In a micro servo's gear train, the motor drives this wheel, which turns a small pinion on the same axis. Datum: the thrust pad under the pair, on their axis.

1. Driver: 7 teeth, module 0.3, 20°, shifted +0.5, at 3.58 mm; its teeth reach from −0.6 to 0.7. Ratio 16 : 7.
2. The wheel is carried on the pinion's ribbed stub, Ø2.52, from 0.05 to 0.95, and passes it 6.6 N mm at stall.
3. A fixed post of radius 1.9 stands 4.8 mm away. Another pinion, tip radius 1.6, turns 4.54 mm away.
4. A larger wheel sweeps overhead; its underside can sink to 1.25. This pair can rise 0.2 mm.
5. Speed is up to 7,700 rpm, in grease.
6. Quantity: 20,000 a year.

With 16 unshifted teeth the wheel is Ø5.4 over the tips. It passes the post with 4.8 − 1.9 − 2.7 = 0.2 mm and the other pinion with 0.24 mm.

The load is small, so the wheel is brass, turned and hobbed with no heat treatment. A face of 0.6 mm lies wholly within the driver's teeth at rest.

That face alone would be a short seat for a press fit. A Ø3.5 hub above the teeth lengthens the bore to 0.9 mm, the full length of the stub. The bore is Ø2.5, 0.02 mm tight on the ribs. When the pair rides at its highest, the hub's top is at 1.15, still 0.1 mm under the wheel overhead.

The model, in FreeCAD:

```python
"""First wheel. Its teeth stand on z = 0, which is 0.05 mm above the thrust pad."""

import math
import FreeCAD as App
import Part
from FreeCAD import Vector

MODULE, PRESSURE_ANGLE = 0.3, 20


class Teeth:
    """Involute spur teeth. Shift and topping are in modules; topping keeps a land on a small pinion's tips."""

    def __init__(self, count, shift, topping=0, backlash=0.01):
        self.count = count
        self.shift = shift
        self.topping = topping
        self.backlash = backlash  # taken off each tooth

    @property
    def pitch_r(self):
        return MODULE * self.count / 2

    @property
    def tip_r(self):
        return self.pitch_r + MODULE * (1 + self.shift - self.topping)

    @property
    def root_r(self):
        return self.pitch_r + MODULE * (self.shift - 1.25)


FIRST_WHEEL = Teeth(16, 0, backlash=0.04)


def involute(angle):
    return math.tan(angle) - angle


STUB_D, STUB_L, HUB_D = 2.5, 0.9, 3.5
FIRST_FACE = 0.6


def tooth_outline(teeth):
    """The outline of a gear, with a tooth on +X."""
    angle = math.radians(PRESSURE_ANGLE)
    base_r = teeth.pitch_r * math.cos(angle)
    thickness = MODULE * (math.pi / 2 + 2 * teeth.shift * math.tan(angle)) - teeth.backlash

    def half(r):
        return thickness / (2 * teeth.pitch_r) + involute(angle) - involute(math.acos(min(base_r / r, 1)))

    def at(r, turn):
        return Vector(r * math.cos(turn), r * math.sin(turn), 0)

    step, foot = 2 * math.pi / teeth.count, half(base_r)
    radii = [base_r + (teeth.tip_r - base_r) * share for share in (0, 0.1, 0.3, 0.6, 1)]
    edges = []
    for middle in (k * step for k in range(teeth.count)):
        for side in (-1, 1):
            flank = Part.BSplineCurve()
            flank.interpolate([at(r, middle + side * half(r)) for r in radii])
            edges.append(flank.toShape())
        edges.append(Part.Arc(*(at(teeth.tip_r, middle + k * half(teeth.tip_r)) for k in (-1, 0, 1))).toShape())
        # The rounded root, from this tooth's base circle to the next one's
        heel = teeth.root_r - (base_r - teeth.root_r) / 3
        root = Part.BezierCurve()
        root.setPoles([at(base_r, middle + foot), at(heel, middle + foot), at(heel, middle + step - foot), at(base_r, middle + step - foot)])
        edges.append(root.toShape())
    return Part.Face(Part.Wire(Part.sortEdges(edges)[0]))


teeth = FIRST_WHEEL
face = FIRST_FACE
bore = STUB_D

gear = tooth_outline(teeth).extrude(Vector(0, 0, face))
gear = gear.fuse(Part.makeCylinder(HUB_D / 2, STUB_L)).removeSplitter()
gear = gear.cut(Part.makeCylinder(bore / 2, STUB_L + 2, Vector(0, 0, -1)))

result = gear.removeSplitter()
Part.show(result)
```
